A wall cabinet needs a door that lies flush in its front. The opening is 327 x 753 mm with 5 mm corners, in trim 2.5 mm thick; its middle is the datum, with x toward the hinges. The hinge pins lie at x = 176.8 mm, 6 mm behind the door's back, and two hinge pads 42 mm wide lie on that back at y = ±276.5.

A bought key cylinder with a 19 mm flange sits at (-114, 14.5). The latch cover, 38 x 106 mm, is centred on (-114, -7) and has 8 mm posts at y = 38.5 and -52.5. At y = -36.3 the latch's finger pull, 5.5 x 11 mm, comes through from x = -114 to -108.5 and slides 5.5 mm along x, toward the hinges, with a fingertip beside it.

Fully open, the door bears 50 N at the middle of its free edge. It's used indoors; 4,000 a year.

A flat plate as thick as the trim lies flush on both faces and leaves its back clear for the hinges and latch. So the door is 2.5 mm mild steel, punched and left unfolded, 322 x 750 mm. The 50 N push bends it with 16.9 N m, which averages 22 MPa over its full height; close to the two hinge pads it is higher, and is to be tested.

The gaps are 1.5 mm at the ends and 2.5 mm at the sides. The side gap is set by the swing. The door's edge comes within √(15.8² + 6²) = 16.9 mm of the pins, and the trim's corner lies 15.8 mm from them. That leaves 1.1 mm before powder; a gap much smaller would rub.

All the latch openings lie within the outline of its cover: 19.5 mm for the cylinder's flange, 8.6 mm for each post, and a well of 24 x 18 mm for the sliding pull and a fingertip. The corners are rounded to 5 mm, like the opening's.

CAD program (OpenSCAD, mm):

```openscad
// Door.

$fn = 96;

TRIM_T = 2.5;
OPENING_W = 327;
OPENING_L = 753;
DOOR_SIDE_GAP = 2.5;  // the hinge edge swings past the trim by 1.1
DOOR_END_GAP = 1.5;
DOOR_R = 5;
LATCH_X = -114;
LATCH_Y = -7;
LATCH_SCREW_Y = 45.5;
LOCK_Y = 21.5;
BOLT_Y = -29.3;
FINGER_WELL = [24, 18, 2];
POST_D = 8;
SHELL_FLANGE = 19;
FLANGE_PLAY = 0.5;
POST_PLAY = 0.6;
POST_HOLE = POST_D + POST_PLAY;
FLANGE_HOLE = SHELL_FLANGE + FLANGE_PLAY;

module rounded_rectangle(width, length, r) {
    offset(r = r)
        square([width - 2 * r, length - 2 * r], center = true);
}

linear_extrude(height = TRIM_T)
    difference() {
        rounded_rectangle(OPENING_W - 2 * DOOR_SIDE_GAP, OPENING_L - 2 * DOOR_END_GAP, DOOR_R);

        // Openings for the finger pull, the cylinder and the escutcheon's posts
        translate([LATCH_X, LATCH_Y + BOLT_Y])
            rounded_rectangle(FINGER_WELL[0], FINGER_WELL[1], FINGER_WELL[2]);
        translate([LATCH_X, LATCH_Y + LOCK_Y])
            circle(d = FLANGE_HOLE);
        for (side = [-1, 1])
            translate([LATCH_X, LATCH_Y + side * LATCH_SCREW_Y])
                circle(d = POST_HOLE);
    }
```
